- Carries the drive shaft of a belt-driven axis on the end plate, and carries the motor's plate in turn.
- Datum: the shaft's axis, at the middle of the 25 mm main belt.
- End plate: a face 40 mm from the axis. M6 screws 12 above and below, 23 to each side; 5 mm dowels 22 above and below, both 24 toward the rear.
- Two 6204 bearings (47 × 14), 17 to 31 mm either side of the belt's middle. The shaft goes in complete, 42 mm across its belt flanges.
- Front: the motor plate, 31 mm out, stops the bearing. M6 at 28 along and 27 up and down; dowels at 32 along.
- Rear: a cover with a 1.5 mm spigot and four M4 on a 58 circle. A wave washer needs 2 mm beside the bearing.
- The machine's frame is 36 mm below the axis.
- The belt pulls up to 1,700 N toward the plate. 600 a year.

Both bearings must be in line, and the shaft arrives with 42 mm flanges already on it. One plain 47 mm bore right through solves both: the two seats are cut in a single pass, and the shaft slides in from the front. No shoulder is needed, because the motor plate stops one bearing and a spring loads the other.

The block is milled from 6061-T6 bar, 80 mm long in the belt's direction and 66 mm high. That leaves 9.5 mm of metal above and below the bore and 3 mm to the machine's frame. At the rear it extends 34.5 mm from the belt's middle, 3.5 mm past the bearing: 2 mm for the wave washer and 1.5 mm for the cover's spigot.

Toward the end plate a throat, 31 mm wide and 46 mm high, lets both belt runs out past the flanges. Metal stays on both sides of it for the four M6 screws. The belt itself presses the block onto the plate, and two dowels set its place there.

CAD program (build123d, mm):

```python
"""Drive housing.

Z is the shaft's axis and points to the front, X points to the end plate, and Y is up; so UP here means to the front.
HOUSING_SCREWS and HOUSING_DOWELS are given as (toward the rear, above the axis).
"""

import math
from build123d import *

PITCH = {2.5: 0.45, 3: 0.5, 4: 0.7, 5: 0.8, 6: 1, 12: 1}
TAP_DRILL = {2.5: 2.05, 3: 2.5, 4: 3.3, 5: 4.2, 6: 5, 12: 11}
DOWEL_D = 5
DOWEL_DEPTH = 9
LEAD_IN = 0.5
DRIVE_BEARING = (20, 47, 14, 28.6)  # 6204: bore, outside, width, inner ring
HOUSING_L, HOUSING_H, HOUSING_FRONT, HOUSING_BACK, HOUSING_CHAMFER = 80, 66, 31, 34.5, 2
THROAT_W, THROAT_H, THROAT_R, THROAT_DEPTH = 31, 46, 6.5, 36
HOUSING_SCREWS = [(y, z) for y in (-23, 23) for z in (-12, 12)]
HOUSING_DOWELS = [(24, -22), (24, 22)]
HOUSING_THREAD = 13.5
MOTOR_PLATE_SCREWS = [(x, z) for x in (-28, 28) for z in (-27, 27)]
MOTOR_PLATE_DOWELS = [(-32, 0), (32, 0)]
BEARING_COVER_PCD = 58
UP = (0, 0, 1)
DOWN = (0, 0, -1)
RIGHT = (1, 0, 0)
LEFT = (-1, 0, 0)
HANGING = (Align.CENTER, Align.CENTER, Align.MAX)


def on_face(point, normal):
    """A place whose Z is the outward normal of a face."""
    return Plane(point, x_dir=(0, 1, 0) if normal[0] else (1, 0, 0), z_dir=normal).location


def polar(radius, angle):
    return radius * math.cos(math.radians(angle)), radius * math.sin(math.radians(angle))


def both_sides(half):
    return half + [(-p[0], *p[1:]) for p in reversed(half)]


def rectangle(x0, x1, y0, y1, r=0):
    return [(x0, y0, r), (x1, y0, r), (x1, y1, r), (x0, y1, r)]


def profile(corners, voids=(), plane=Plane.XY):
    """A sketch through corners (u, v) or (u, v, radius), less its voids."""
    with BuildSketch(plane) as sketch:
        for k, loop in enumerate([corners, *voids]):
            Polygon(*[p[:2] for p in loop], align=None, mode=Mode.SUBTRACT if k else Mode.ADD)
            for u, v, r in [p for p in loop if len(p) > 2 and p[2]]:
                fillet(sketch.vertices().sort_by_distance((u, v, 0))[0], r)
    return sketch.sketch


def drilled(points, normal, d, depth):
    with Locations(*[on_face(p, normal) for p in points]):
        Cylinder(d / 2, depth, align=HANGING, mode=Mode.SUBTRACT)


def sunk(points, normal, d, mouth):
    with Locations(*[on_face(p, normal) for p in points]):
        Cone(d / 2, mouth / 2, (mouth - d) / 2, align=HANGING, mode=Mode.SUBTRACT)


def pilot_depth(size, thread):
    return thread + 2.5 * PITCH[size]


def tapped(points, normal, size, thread):
    drilled(points, normal, TAP_DRILL[size], pilot_depth(size, thread))
    drilled(points, normal, size, thread)


def reamed(points, normal, d, depth):
    drilled(points, normal, d, depth)
    sunk(points, normal, d, d + 2 * LEAD_IN)


def at_z(z, points):
    return [(*p, z) for p in points]


BEARING_COVER_HOLES = [polar(BEARING_COVER_PCD / 2, 45 + 90 * k) for k in range(4)]
HOUSING_OUTLINE = both_sides([(HOUSING_L / 2 - HOUSING_CHAMFER, -HOUSING_H / 2), (HOUSING_L / 2, HOUSING_CHAMFER - HOUSING_H / 2),
                              (HOUSING_L / 2, HOUSING_H / 2 - HOUSING_CHAMFER), (HOUSING_L / 2 - HOUSING_CHAMFER, HOUSING_H / 2)])
THROAT = rectangle(-THROAT_H / 2, THROAT_H / 2, -THROAT_W / 2, THROAT_W / 2, THROAT_R)
HOUSING_FOOT_HOLES = [(HOUSING_L / 2, z, -y) for y, z in HOUSING_SCREWS]
HOUSING_FOOT_DOWELS = [(HOUSING_L / 2, z, -y) for y, z in HOUSING_DOWELS]
BEARING_COVER_THREAD = 9

bore = DRIVE_BEARING[1]
with BuildPart() as housing:
    extrude(profile(HOUSING_OUTLINE, plane=Plane.XY.offset(-HOUSING_BACK)), HOUSING_BACK + HOUSING_FRONT, dir=UP)
    reamed([(0, 0, HOUSING_FRONT)], UP, bore, HOUSING_FRONT + HOUSING_BACK)
    sunk([(0, 0, -HOUSING_BACK)], DOWN, bore, bore + 2 * LEAD_IN)
    extrude(profile(THROAT, plane=Plane.YZ.offset(HOUSING_L / 2)), THROAT_DEPTH, dir=LEFT, mode=Mode.SUBTRACT)
    tapped(HOUSING_FOOT_HOLES, RIGHT, 6, HOUSING_THREAD)
    reamed(HOUSING_FOOT_DOWELS, RIGHT, DOWEL_D, DOWEL_DEPTH)
    tapped(at_z(HOUSING_FRONT, MOTOR_PLATE_SCREWS), UP, 6, HOUSING_THREAD)
    reamed(at_z(HOUSING_FRONT, MOTOR_PLATE_DOWELS), UP, DOWEL_D, DOWEL_DEPTH)
    tapped(at_z(-HOUSING_BACK, BEARING_COVER_HOLES), DOWN, 4, BEARING_COVER_THREAD)

result = housing.part
```
